The saddle of a measuring machine needs a cover over its rear half; another covers the front and meets it at y = 0. Datum is the column's centre on the floor, x toward the work. It must come off while column and brace stand.

- Saddle: x = -495 to 255, y to 240, top at z = 620. Rollers stand behind it. It slides over a deck at z = 492.
- Through the top: the column, 182 mm square; a brace, x = -474 to -307, 60 mm deep; an 18 mm post at (-122, 0).
- Supports, M6 threads at z = 658: (-158, 0) and (175, 0), shared with the front half; plain rests at (-468, 215) and (222, 215). One more thread faces rearward at y = 323, x = -6, z = 549.
- Through the skirt: a striker 60 mm wide at x = 195, up to z = 510; on the right, a hook 44 mm wide, up to z = 517.
- Glued inside the rear skirt: three felts that wipe the rollers' tracks, each 38 mm wide, at x = -221, -179 and 110, from the deck up to z = 508.
- A circuit board at (-370, 150) needs access.

Hands lean on it. 20 a year.

At 20 a year a folded sheet needs no tool. I use 2 mm steel, laser-cut and bent down on three sides, then painted. The fourth side is the seam, 0.25 mm short of y = 0.

Column, post and brace lie across that seam, so each opening is half in this cover, and it draws off to the rear with all three standing. The column has 3 mm of air. The two screws at y = 0 sit in half holes and hold both covers at once.

The top rests at z = 658 on the screw posts and the corner rests, so a leaning hand doesn't dent it into the saddle. The rear skirt stands at y = 325 and is held by one screw.

The skirts end at z = 498, 6 mm above the deck, with cut-outs for striker and hook. Over the felts the rear skirt is cut 3 mm higher, 120 mm wide at x = -200 and 60 mm at x = 110. Over the board is an opening of 92 x 165 mm, with four M4 weld nuts for a hatch. The left edge is bevelled, and the cut edges are brushed.

CAD program (CadQuery, mm):

```python
"""Rear cover. x and y are as in the brief; z = 0 is the cover's top, 660 above the floor."""

import math

import cadquery as cq

EDGE_BREAK = 0.25  # brushed onto the cut edges of pieces that are too large to tumble
RAIL_X = -200
FLAT_ROLLER_X = 110
STOPS_X = {-1: -5, 1: 195}
STRIKER_W = 60
STRIKER_Z = (496, 510, 534)
HOOK_W = 44
HOOK_T = 20
HOOK_Z = (436, 497, 560)
COVER_X, COVER_Y, COVER_Z, COVER_T, COVER_BEVEL = (-515, 275), 325, (498, 660), 2, (28, 19)
COVER_SCREWS_X, SKIRT_SCREW = (-158, 175), (-6, 549)
WELD_NUT = (9, 0.55, 3.5, 6)  # DIN 929 M4: flats, pilot, height and hole
HATCH = ((-433, -305), (50, 265))
HATCH_SCREWS = [(x, y) for x in (-424, -314) for y in (62, 253)]
POST_D = 18
Z_POST_X = -122
COLUMN = 91
BRACE_D = 60
BRACE_H = 2255
BRACE_BACK = ((-474, 0), (-281, BRACE_H))
BRACE_FRONT = ((-225, BRACE_H), (-288, 1435), (-276, 1215), (-307, 0))


def both(size):
    return -size, size


def slab(xs, ys, zs):
    size = xs[1] - xs[0], ys[1] - ys[0], zs[1] - zs[0]
    return cq.Workplane("XY").box(*size, centered=False).translate((xs[0], ys[0], zs[0]))


def oblong(xs, ys, radius):
    """An opening through the top sheet."""
    return slab(xs, ys, (-COVER_T, 0)).edges("|Z").fillet(radius)


(x0, x1), low, t = COVER_X, COVER_Z[0] - COVER_Z[1], COVER_T
run, drop = COVER_BEVEL
end, fold, seam = COVER_Y, COVER_Y - 2 * t, 0.25
slope = math.atan2(drop + 0.5 - t / 2, run + 0.3 - t / 2)


def across(offset, radius):
    """The space under the bent sheet, out to an offset from the sheet's middle."""
    left, right, top = x0 + t / 2 - offset, x1 - t / 2 + offset, -t / 2 + offset
    points = [
        (left, low),
        (left, -drop - 0.5 + offset * math.tan((math.pi / 2 - slope) / 2)),
        (x0 + run + 0.3 - offset * math.tan(slope / 2), top),
        (right, top),
        (right, low),
    ]
    return (
        cq.Workplane("XZ", origin=(0, seam, 0))
        .polyline(points).close()
        .extrude(-(fold - seam))
        .edges("|Y").edges("not <Z").fillet(radius)
    )


# bent at an inside radius of one thickness
cover = across(t / 2, 2 * t).cut(across(-t / 2, t))
for xs, top in (((x0, x0 + t), -drop - 3), ((x1 - t, x1), -2 * t - 1)):
    cover = cover.union(slab(xs, (fold, end - t - 0.6), (low, top)))

flange = (
    cq.Workplane("YZ", origin=(x0 + run + 3, 0, 0))
    .moveTo(fold - 1, 0)
    .lineTo(fold, 0)
    .tangentArcPoint((2 * t, -2 * t))
    .lineTo(end, -10)
    .lineTo(end - t, -10)
    .lineTo(end - t, -2 * t)
    .tangentArcPoint((-t, t))
    .lineTo(fold - 1, -t)
    .close()
    .extrude(x1 - x0 - run - 3 - 2.5 * t)
)
cover = cover.union(flange)

skirt = (
    cq.Workplane("XZ", origin=(0, end, 0))
    .polyline([(x0, low), (x1, low), (x1, -2 * t), (x0 + run - 6, -2 * t), (x0, -drop)]).close()
    .moveTo(SKIRT_SCREW[0], SKIRT_SCREW[1] - COVER_Z[1]).circle(3.5)
    .extrude(t)
)
for x, width, height in (
    (RAIL_X, 120, 3),
    (FLAT_ROLLER_X, 60, 3),
    (STOPS_X[1], STRIKER_W + 6, STRIKER_Z[1] + 1 - COVER_Z[0]),
):
    skirt = skirt.cut(slab((x - width / 2, x + width / 2), (end - t - 1, end + 1), (low - height, low + height)))
cover = cover.union(skirt)

cover = (
    cover
    .cut(oblong(both(COLUMN + 3), both(COLUMN + 3), 3))
    .cut(cq.Workplane("XY").center(Z_POST_X, 0).circle(POST_D / 2 + 2).extrude(-t))
    .cut(cq.Workplane("XY").pushPoints([(x, 0) for x in COVER_SCREWS_X]).circle(3.3).extrude(-t))
    .cut(oblong((BRACE_BACK[0][0], BRACE_FRONT[-1][0] + 9), both(BRACE_D / 2 + 1.5), 2))
    .cut(oblong((HATCH[0][0] + 18, HATCH[0][1] - 18), (HATCH[1][0] + 25, HATCH[1][1] - 25), 10))
    .cut(slab((x1 - t, x1), both(HOOK_W / 2 + 4), (low, HOOK_Z[1] + HOOK_T + 4 - COVER_Z[1])))  # the hook's way
)


def brushed(edge):
    """A sheet's cut edges, but not the short ones across its thickness."""
    length, middle = edge.Length(), edge.Center()
    if length <= 1.05 * t:
        return False
    foot = middle.z < low + 30
    at_seam = middle.y < 0.3
    corner = (
        edge.geomType() == "LINE"
        and middle.y > fold + 1
        and drop < length < -low
        and middle.z < -2 * t - 0.01
    )
    opening = middle.z > -t - 0.01 and x0 + run + 5 < middle.x < x1 - 3 * t and middle.y < COVER_Y - 10
    return foot or at_seam or corner or opening


cover = cover.edges().filter(brushed).chamfer(EDGE_BREAK)
cover = cover.cut(cq.Workplane("XY").pushPoints(HATCH_SCREWS).circle(WELD_NUT[3] / 2).extrude(-t))

result = cover
```
